Between two columns 590 mm apart, a dispensing robot needs a beam that guides and drives its head sideways; take the columns' dowels as datum, one 6 mm pin standing out 6 mm at 44 mm above and below centre on each side. Each column also offers M4 screws at the same two heights, 19 mm ahead and 19 and 58 mm behind the dowels, and the right one a 42 x 18 mm cable opening 26 mm below centre and, for the idler, an opening into its hollow, 48 mm high at centre height and from 27 to 61.5 mm ahead of the dowels; the head runs on two 12 mm rails, 70 mm apart and 588 mm long, seated 40.5 mm ahead of the datum, pulled by a belt between an idler and a motor 56.4 mm square and 76 mm long, 558 mm apart, the idler's axis 2 mm from the right column. The head weighs 11.4 kg loaded, its needle must repeat within 0.05 mm, cables leave upward into a drag chain, whose fixed end takes two M3 screws in the beam's top, 198.2 mm right of mid-span and 26 and 44 mm behind the dowels, and 300 beams are needed yearly.

A closed box suits this beam: it is stiff, and motor and cables can lie inside. I extrude it in 6063-T6 with 5 mm walls, 105 mm high and 107.5 mm deep behind the rail face.

With a second moment of about 3.4 million mm⁴, counting the four walls alone, 112 N at mid-span bends it 112 x 590³ / (48 x 70,000 x 3.4 million) = 0.002 mm.

The rail seats are milled into extruded lands 1.5 mm high, so only narrow strips are cut, in one set-up with the motor's and idler's seats. The lower rail rests against a milled shoulder. The upper stands 0.6 mm clear of its own, and its 3.5 mm holes let it shift 0.25 mm each way round the M3 screws, for alignment by the carriage.

The motor stands in the 97.5 mm deep chamber, shaft forward. It comes out through a window 62 mm high in the back wall, open at the left end. Extruded ports take six M4 screws and two dowels at each end. Lips 18 mm deep shield the rails from above and below.

The part in build123d (millimetres):

```python
"""Beam. The origin lies on the motor's axis, 30 mm from the left end, in the plane of the rail seats and 40.5 mm ahead of the dowels; x points left, y down and z forward."""

import math
from dataclasses import dataclass
from functools import cache
from itertools import product as combinations
from build123d import *

UP, DOWN, RIGHT, LEFT, BACK, FRONT = (0, 0, 1), (0, 0, -1), (1, 0, 0), (-1, 0, 0), (0, 1, 0), (0, -1, 0)
HIGH = (Align.CENTER, Align.CENTER, Align.MAX)


def pair(half, centre=0):
    return (centre - half, centre + half)


def grid(*values):
    """Every point that the given x, y and z values make."""
    return list(combinations(*(v if isinstance(v, (tuple, list)) else (v,) for v in values)))


PITCH = {3: 0.5, 4: 0.7, 5: 0.8, 8: 1.25}
CLEARANCE = {3: 3.4, 4: 4.5, 5: 5.5, 8: 9}
LEAD_IN = 0.4
DOWEL_FIT = 0.02  # a dowel's hole is reamed so much under size where it is pressed in, and over where it locates
FRAME_DOWEL = (6, 12, 6.5)
DIE_RADIUS = 0.5
BASE_HALF = 295
DECK_Z = 138
SLOPE = 33
BROW_Y = -20
SLOPE_WAY = (0, -math.sin(math.radians(SLOPE)), math.cos(math.radians(SLOPE)))
SWITCH_DOWN, SWITCH_PITCH, STOP_X = 30, 53, 169
SWITCH_Y, SWITCH_Z = BROW_Y - SWITCH_DOWN * SLOPE_WAY[2], DECK_Z + SWITCH_DOWN * SLOPE_WAY[1]
BUTTON_XS = (-73, STOP_X - 2 * SWITCH_PITCH, STOP_X - SWITCH_PITCH, STOP_X + SWITCH_PITCH)
COLUMN_W = 134
COLUMN_Y = 455
COLUMN_FOOT_WALL = 6
BEAM_HALF = 52.5
BEAM_WALL = 5
BEAM_PORT_V = 44
BEAM_PORT_YS = (436, 474, 513)
BEAM_LIP = 18
BEAM_EXIT_AT = (246, 493.5)
GROMMET_D = 25
HATCH_SCREWS = grid((-48, 20), pair(36))
WEB_T, LIP_H, RAIL_V = 5, 12, 35
LAND_H, SEAT_IN, RAIL_FLOAT = 1.5, 27.5, 0.6  # the rail seats are milled into extruded lands; the second rail's gap to its shoulder
RAIL_W = 12
RAIL_PITCH = 25
BLOCK_HOLES = (15, 20)
MOTOR_HOLES = 47.14
MOTOR_PILOT = 38.1
SLIDER_ENDS = (-7, 17)
TONGUE_W = 20
SLIDER_SCREW = (11, 16.5)
TAKE_UP, LET_OFF = 3, 6.5  # the idler's way to tension the belt, and to let it over the flange
NOTCH_END = SLIDER_ENDS[1] + LET_OFF
BLOCK_SCREW_Z = 18
FLAG_V = -16
SENSOR_SCREWS = (8, 16)
SENSOR_HOLE = 24


@dataclass(frozen=True)
class Drive:
    span: float  # motor shaft to idler
    ends: tuple  # of the axis body
    at: float  # the carriage's middle, as drawn
    stroke: tuple  # its middle at either buffer
    carriage: float  # its length
    blocks: float  # from its middle to a block's
    rail: float
    clamp: float = 0  # from its middle to the belt clamp's
    home: int = 0  # the end of the stroke that has the sensor

    @property
    def rail_at(self):
        return sum(self.stroke) / 2

    @property
    def rail_holes(self):
        count = int((self.rail - 10) // RAIL_PITCH) + 1
        return [(k - (count - 1) / 2) * RAIL_PITCH for k in range(count)]

    @property
    def rail_screws(self):
        """Every second hole, counted from both ends."""
        holes = self.rail_holes
        return grid([self.rail_at + u for k, u in enumerate(holes) if min(k, len(holes) - 1 - k) % 2 == 0], pair(RAIL_V), 0)

    @property
    def block_screws(self):
        return grid([u + k for u in pair(self.blocks) for k in pair(BLOCK_HOLES[0] / 2)], [v + k for v in pair(RAIL_V) for k in pair(BLOCK_HOLES[1] / 2)], BLOCK_SCREW_Z)

    def sensor(self, behind):
        """The place so far behind the sensor's fork. The flag breaks its beam half a flag's width before the buffer."""
        return self.stroke[self.home] + (1 - 2 * self.home) * behind


X_MOTOR_X, X_SEAT_Y, HEAD_X = -265, 414.5, 13
X_AXIS = Drive(span=558, ends=(X_MOTOR_X - BASE_HALF, X_MOTOR_X + BASE_HALF), at=X_MOTOR_X - HEAD_X, stroke=pair(251, X_MOTOR_X), carriage=72, blocks=18.5, rail=588, clamp=-13)
LIP_IN = 49.5
CHAIN_Y = 490
CHAIN_BEND_X, CHAIN_RUNS, CHAIN_LINK, CHAIN_FOOT = -157, (13, 6), 26.4, 24
CHAIN_END_XS = [CHAIN_BEND_X + links * CHAIN_LINK + CHAIN_FOOT / 2 for links in CHAIN_RUNS]
CHAIN_SCREWS = pair(9, CHAIN_Y)


def segments(corners, least=0):
    """The lines (start, end) and arcs (start, middle, end) of a closed outline whose corners are (x, y) or (x, y, radius)."""
    points, turns = [Vector(c[0], c[1]) for c in corners], []
    for k, corner in enumerate(corners):
        radius, here = corner[2] if len(corner) > 2 else least, points[k]
        before, after = (points[k - 1] - here).normalized(), (points[(k + 1) % len(points)] - here).normalized()
        half = math.acos(max(-1, min(1, before.dot(after)))) / 2
        if not radius or half > 1.57:
            turns.append((here,))
        else:
            reach, inward = radius / math.tan(half), (before + after).normalized()
            turns.append((here + before * reach, here + inward * (radius / math.sin(half) - radius), here + after * reach))
    found = []
    for turn, following in zip(turns, turns[1:] + turns[:1]):
        found += [turn] * (len(turn) == 3) + [(turn[-1], following[0])] * ((turn[-1] - following[0]).length > 1e-6)
    return found


def shape(corners, least=0):
    """The face inside such an outline."""
    turn = sum(a[0] * b[1] - a[1] * b[0] for a, b in zip(corners, corners[1:] + corners[:1]))
    with BuildSketch() as sketch:
        with BuildLine():
            for points in segments(corners if turn > 0 else corners[::-1], least):
                (Line if len(points) == 2 else ThreePointArc)(*points)
        make_face()
    return sketch.sketch


def rectangle(xs, ys, radius=0):
    return [(x, y, radius) if radius else (x, y) for x, y in ((xs[0], ys[0]), (xs[1], ys[0]), (xs[1], ys[1]), (xs[0], ys[1]))]


def both_sides(half):
    """The corners of one side, followed by their mirror image in x."""
    return half + [(-c[0], *c[1:]) for c in reversed(half)]


def section(outline, voids=(), ports=(), thread=3, boss=3.5):
    """An extruded section. Its screw ports (x, y, way they open) have the tap's core size."""
    core = thread - PITCH[thread]
    with BuildSketch() as sketch:
        add(shape(outline, DIE_RADIUS))
        for void in voids:
            add(shape(void, DIE_RADIUS), mode=Mode.SUBTRACT)
        for x, y, opens in ports:
            with Locations(Pos(x, y) * Rot(Z=opens)):
                if boss:
                    Circle(boss)
                Circle(core / 2, mode=Mode.SUBTRACT)
                Rectangle((boss or 5) + 0.2, 0.6 * core, align=(Align.MIN, Align.CENTER), mode=Mode.SUBTRACT)
    return sketch.sketch


def prism(sketch, axis, start, end, mode=Mode.ADD):
    """Extrudes a sketch along an axis. It is drawn in (y, z) for x, in (x, z) for y and in (x, y) for z."""
    plane, way = {"x": (Plane.YZ.offset(start), RIGHT), "y": (Plane.XZ.offset(-start), BACK), "z": (Plane.XY.offset(start), UP)}[axis]
    extrude(plane * sketch, amount=end - start, dir=way, mode=mode)


def block(xs, ys, zs, radius=0, axis="z", mode=Mode.ADD):
    """A box between limits, its edges along the axis rounded."""
    a, b, along = {"x": (ys, zs, xs), "y": (xs, zs, ys), "z": (xs, ys, zs)}[axis]
    prism(shape(rectangle(a, b, radius)), axis, *along, mode)


def facing(points, way):
    return [Location(Plane(p, z_dir=way)) for p in points]


def drill(points, way, d, depth):
    """Holes into the face that looks this way."""
    with Locations(*facing(points, way)):
        Cylinder(d / 2, depth, align=HIGH, mode=Mode.SUBTRACT)


def cone(points, way, d, depth, below=0):
    with Locations(*[place * Pos(Z=-below) for place in facing(points, way)]):
        Cone(0, d / 2, depth, align=HIGH, mode=Mode.SUBTRACT)


def blind(points, way, d, depth):
    drill(points, way, d, depth)
    cone(points, way, d, d / 2 / math.tan(math.radians(70)), depth)


def reamed(points, way, d, depth, through=True, lead_in=LEAD_IN):
    (drill if through else blind)(points, way, d, depth)
    cone(points, way, d + 2 * lead_in, d / 2 + lead_in)


def at_x(x, points):
    return [(x, *p[-2:]) for p in points]


MOTOR_SCREWS = grid(pair(MOTOR_HOLES / 2), pair(MOTOR_HOLES / 2), 0)


def idler_notch(axis):
    return rectangle((axis.ends[0] - 10, NOTCH_END - axis.span), pair(TONGUE_W / 2), 2.1)


def idler_slots(axis):
    u, r = SLIDER_SCREW[0] - axis.span, CLEARANCE[4] / 2
    return [rectangle((u - TAKE_UP - r, u + LET_OFF + r), pair(r, v), r) for v in pair(SLIDER_SCREW[1])]


RAIL_SEATS = [(-RAIL_V - RAIL_W / 2 - RAIL_FLOAT, -SEAT_IN), (SEAT_IN, RAIL_V + RAIL_W / 2)]


def drive_seats(axis):
    """What every axis body has in its web: seats for rails, motor, idler and sensor"""
    for vs in RAIL_SEATS:
        block(axis.ends, vs, (0, LAND_H), mode=Mode.SUBTRACT)
    drill([(0, 0, 0)], UP, MOTOR_PILOT + 0.1, WEB_T)
    drill(MOTOR_SCREWS, UP, 4, WEB_T)
    for outline in (idler_notch(axis), *idler_slots(axis)):
        prism(shape(outline), "z", -WEB_T, 0, Mode.SUBTRACT)
    drill(axis.rail_screws + grid([axis.sensor(k) for k in SENSOR_SCREWS], FLAG_V, 0), UP, 3, WEB_T)
    drill([(axis.sensor(SENSOR_HOLE), FLAG_V, 0)], UP, 6, WEB_T)


def lip(outer, height=LIP_H):
    """Corners of the wall beside a rail, and of the land that its seat is milled into."""
    edge = SEAT_IN + 2 * DIE_RADIUS
    return [(outer, height, 1), (LIP_IN, height, 1), (LIP_IN, LAND_H), (edge, LAND_H), (edge, 0)]


BEAM_BACK = X_SEAT_Y - COLUMN_Y - COLUMN_W / 2
BEAM_PORTS = grid(pair(BEAM_PORT_V), [X_SEAT_Y - y for y in BEAM_PORT_YS])
BEAM_DOWELS = grid(pair(BEAM_PORT_V), X_SEAT_Y - COLUMN_Y)
X_MOTOR_WINDOW = rectangle((-45, X_AXIS.ends[1] + 10), pair(31), 6)


def beam_section():
    chamber = rectangle(pair(BEAM_HALF - BEAM_WALL), (BEAM_BACK + BEAM_WALL, -WEB_T), 1)
    return section(both_sides([(BEAM_HALF, BEAM_BACK, 2), *lip(BEAM_HALF, BEAM_LIP)]), [chamber], [(v, w, 180 * (v > 0)) for v, w in BEAM_PORTS + BEAM_DOWELS], 4, 5)


@cache
def make_beam():
    with BuildPart() as beam:
        prism(beam_section(), "x", *X_AXIS.ends)
        drive_seats(X_AXIS)
        prism(shape(X_MOTOR_WINDOW), "z", BEAM_BACK, BEAM_BACK + BEAM_WALL, Mode.SUBTRACT)  # the motor comes out at the back
        drill([(u, v, BEAM_BACK) for u, v in HATCH_SCREWS], DOWN, 3, BEAM_WALL)
        for u, way in zip(X_AXIS.ends, (LEFT, RIGHT)):
            drill(at_x(u, BEAM_PORTS), way, 4, 16)
            reamed(at_x(u, BEAM_DOWELS), way, FRAME_DOWEL[0] + DOWEL_FIT, FRAME_DOWEL[1] - COLUMN_FOOT_WALL + 1.5, through=False)
        drill([(X_MOTOR_X - BEAM_EXIT_AT[0], -BEAM_HALF, X_SEAT_Y - BEAM_EXIT_AT[1])], FRONT, GROMMET_D, BEAM_WALL)
        drill(grid(X_MOTOR_X - CHAIN_END_XS[0], -BEAM_HALF, [X_SEAT_Y - y for y in CHAIN_SCREWS]), FRONT, 3, BEAM_WALL)
    return beam.part


def frame(origin, x, z):
    return Location(Plane(origin, x_dir=x, z_dir=z))


def point(place, *local):
    return [round(c, 3) for c in (place * Pos(*local)).position]


ON_SLOPE = {x: frame((x, SWITCH_Y, SWITCH_Z), RIGHT, SLOPE_WAY) for x in (*BUTTON_XS, STOP_X)}


def behind(x, depth):
    """Two points behind a switch on the robot's sloping front panel; the beam doesn't use them."""
    return point(ON_SLOPE[x], 0, 0, -depth), point(ON_SLOPE[x], 0, 0, -depth - 14)


result = make_beam()
```
